The suspension links of a tracked robot swing on posts that stand out from the hull's steel wall. Please design the post. Datum is the wall's outer face.

Inboard: the wall is 4 mm thick with an 8 mm doubler behind it, both with a 28.3 mm hole. Behind the doubler 10 mm are free.

Outboard: the link's two flanged bronze bushes, bore 20 mm, need a journal from 77 to 117 mm. A cap then closes the end. It fits 3 mm over the journal, and is held by a central M8 screw that reaches 14 mm into the post. A 3 mm dowel, 7 mm off centre, reaches 5 mm into the post and sets the cap's angle.

Shock included, the link loads the post with up to 3.75 kN lengthwise at 97 mm, and at the same time with 1.87 kN upward, which can act as far out as 156 mm. Grit and water are about. 1,200 a year; it is never removed.

Bending at the wall decides this post: 3.75 kN x 97 mm = 364 N m and, at right angles, 1.87 kN x 156 mm = 292 N m make 466 N m. As it never comes off, it is welded to both wall and doubler, which share the moment over 12 mm of depth.

It is turned from S355 bar. The body is 30 mm across and steps to a 28 mm pilot that passes through both holes and stands out 5 mm behind, for the inner weld. The step rests on the wall and sets the length. A 20 mm bore from the inboard end saves weight. The 28/20 section has 1,594 mm³ and sees 292 MPa; S235 would yield there.

The bore stops before the journal, which is solid at its shoulder. There the levers are 77 mm shorter, which leaves 165 N m; on 778 mm³, at 19.94 mm diameter, that is 212 MPa. It runs 3 mm past the bushes to centre the cap.

The end is tapped M8, 18 mm deep. The dowel's hole is reamed after welding, so its angle is true to the hull. The journal is masked when the frame is painted.

The part in CadQuery (millimetres):

```python
"""Pivot post. z points outboard from the post's inboard end; the wall's outer face is at z = 17."""

import math
import cadquery as cq


def polar(length, angle, start=(0, 0)):
    return (start[0] + length * math.cos(math.radians(angle)), start[1] + length * math.sin(math.radians(angle)))


def heading(a, b):
    return math.degrees(math.atan2(b[1] - a[1], b[0] - a[0]))


THREAD_PITCH = {3: 0.5, 4: 0.7, 5: 0.8, 6: 1, 8: 1.25, 10: 1.5, 12: 1.75}
LEAD_IN = 0.5
TRACK_X = 267
HULL_W = 340
WALL = 4
HULL_X, INSIDE_X = HULL_W / 2, HULL_W / 2 - WALL
DOUBLER_T = 8
DOUBLER_X = INSIDE_X - DOUBLER_T
LINK_GAP = 24
LINK_T = 6
BUSH_BORE = 20
BUSH_FLANGE_T = 1.5
END_PLAY = 0.4
PIVOT_HALF = LINK_GAP / 2 + LINK_T + BUSH_FLANGE_T + END_PLAY
POST_D = 30
POST_WALL = 5
POST_STEP = 1
POST_STUB = 5
POST_TAP = 18
POST_CAP_RECESS = 3
DOWEL_D = 3
DOWEL_HOLE = 7
DOWEL_AT = (7, 0)


def half_section(points):
    """Half the section of a turned piece, from (diameter, z) corners; a third number chamfers a corner."""
    corners, plain = [], [(p[0] / 2, p[1]) for p in points]
    for k, point in enumerate(points):
        neighbours = (plain[k - 1], plain[(k + 1) % len(plain)])
        corners += [polar(point[2], heading(plain[k], n), plain[k]) for n in neighbours] if len(point) > 2 else [plain[k]]
    return cq.Workplane("XZ").polyline(corners).close()


def tap_hole(size, depth, z, way):
    """Corners of a tapped blind hole that enters at z, from its point to its mouth."""
    core = size - THREAD_PITCH[size]
    drilled = depth + 4 * THREAD_PITCH[size]
    return [(0, z + way * (drilled + 0.3 * core)), (core, z + way * drilled), (core, z + way * depth), (size, z + way * depth), (size, z)]


POST_X = DOUBLER_X - POST_STUB
PILOT_L, POST_SHOULDER, POST_L = (x - POST_X for x in (HULL_X, TRACK_X - PIVOT_HALF, TRACK_X + PIVOT_HALF + POST_CAP_RECESS))
POST_HOLLOW = 75


def post_foot(diameter):
    """Hollow. Its pilot reaches through wall and doubler, and is welded to both."""
    bore, pilot = diameter - 2 * POST_WALL, diameter - 2 * POST_STEP
    return [(0, POST_HOLLOW + 0.3 * bore), (bore, POST_HOLLOW), (bore, 0), (pilot, 0, LEAD_IN), (pilot, PILOT_L), (diameter, PILOT_L)]


post = (
    half_section([
        *post_foot(POST_D),
        (POST_D, POST_SHOULDER),
        (BUSH_BORE - 0.06, POST_SHOULDER),
        (BUSH_BORE - 0.06, POST_L, LEAD_IN),
        *tap_hole(8, POST_TAP, POST_L, -1)[::-1],
    ])
    .revolve(360, (0, 0, 0), (0, 1, 0))
    .copyWorkplane(cq.Workplane("XY", origin=(0, 0, POST_L)))
    .pushPoints([DOWEL_AT])
    .hole(DOWEL_D, DOWEL_HOLE)
)

result = post
```
